Please design the outlet cone of a distillation condenser. It plugs into a receiver's socket and lets the distillate drip without touching the joint grease.

Datum: the wide end of the taper, up positive.

- Taper: NS 24/40 to ASTM E676, 24 mm at 0 and 20 mm at −40.
- Neck above: fused on at +10, 20.5 mm outside, 16.5 mm inside. The taper is ground first, so the flame must stay that far away.
- Joint clip: hooks over a step just above the taper and round the neck.
- Below the taper the receiver leaves a space 20 mm across and at least 15 mm deep.

The joint is pushed home with up to 15 N and twisted apart with up to 20 N. Solvent runs through, and none may stay behind. Steam cleaning reaches 121 °C. Production is 2,000 a year.

The cone is fused to a glass neck and wetted by solvent, so it is borosilicate 3.3. Tube is hot-tooled to shape and annealed, then the taper is ground to size.

The wall is about 2 mm along the taper, and the bore follows it. It widens below the shank, then narrows steeply down to the tip, so that nothing is held back. Just above the taper the outside steps from 24 to 20.5 mm within about 2 mm of height, which gives the clip its shoulder. The plain shank then runs up to the seam.

Below the taper a drip tip 16.5 mm across reaches 12 mm further down, with a 1.5 mm wall. It is set in from the taper's 20 mm end, so liquid on it stays away from the grease. The tip is ground off at 16°, which gives one lowest point where drops gather and fall. Its rim is rounded to 0.4 mm by the flame, since a raw ground edge would chip.

CAD program (CadQuery, mm):

```python
"""Cone. NS 24/40 cone with its shank and its slanted drip tip.

Z runs up from the tip's lowest point; the brief's datum, the wide end of the taper, is at Z = 52.
"""

import cadquery as cq

JOINT_R, JOINT_L, JOINT_TAPER = 12, 40, 0.1
JOINT_END_R = JOINT_R - JOINT_TAPER * JOINT_L / 2
TIP_R, TIP_L, TIP_WALL, TIP_SLANT, CONE_STEP = 16.5 / 2, 12, 1.5, 16, 1
POLISH = 0.4  # radius of a fire-polished edge
TIP_CUT = cq.Plane((TIP_R - POLISH, 0, POLISH), (1, 0, 0), (0, 0, 1)).rotated((0, TIP_SLANT, 0))
SHANK_L = 10  # plain glass between a ground taper and its flame seam
CONE_H = TIP_L + JOINT_L + SHANK_L
WALL = 2
NECK_R = 20.5 / 2
CONE_TAPER = [(JOINT_END_R, TIP_L), (JOINT_R, TIP_L + JOINT_L)]
STEP_Z = TIP_L + JOINT_L + CONE_STEP
CONE_OUTER = [(TIP_R, -1), (TIP_R, TIP_L - CONE_STEP, TIP_WALL), *CONE_TAPER, (NECK_R, STEP_Z, WALL), (NECK_R, CONE_H)]
CONE_INNER = [(TIP_R - TIP_WALL, -1), (TIP_R - TIP_WALL, TIP_L, 4), (JOINT_END_R - WALL, TIP_L + 3, 4),
              (JOINT_R - WALL - 0.2, STEP_Z - 4, 4), (NECK_R - WALL, STEP_Z, 4), (NECK_R - WALL, CONE_H)]


def turned(section):
    """A closed half section, with its corners rounded, revolved about Z."""
    half = cq.Sketch().polygon([p[:2] for p in section + section[:1]])
    for r, z, radius in (p for p in section if len(p) == 3):
        half.reset().vertices(cq.selectors.NearestToPointSelector((r, z, 0))).fillet(radius)
    return cq.Workplane("XZ").placeSketch(half.reset()).revolve(360, (0, 0, 0), (0, 1, 0))


below_tip = cq.Workplane(TIP_CUT).workplane(offset=-POLISH).rect(6 * TIP_R, 6 * TIP_R).extrude(-TIP_L)

result = (
    turned(CONE_OUTER + CONE_INNER[::-1])
    .cut(below_tip)
    .edges("%ELLIPSE")
    .fillet(POLISH)
)
```
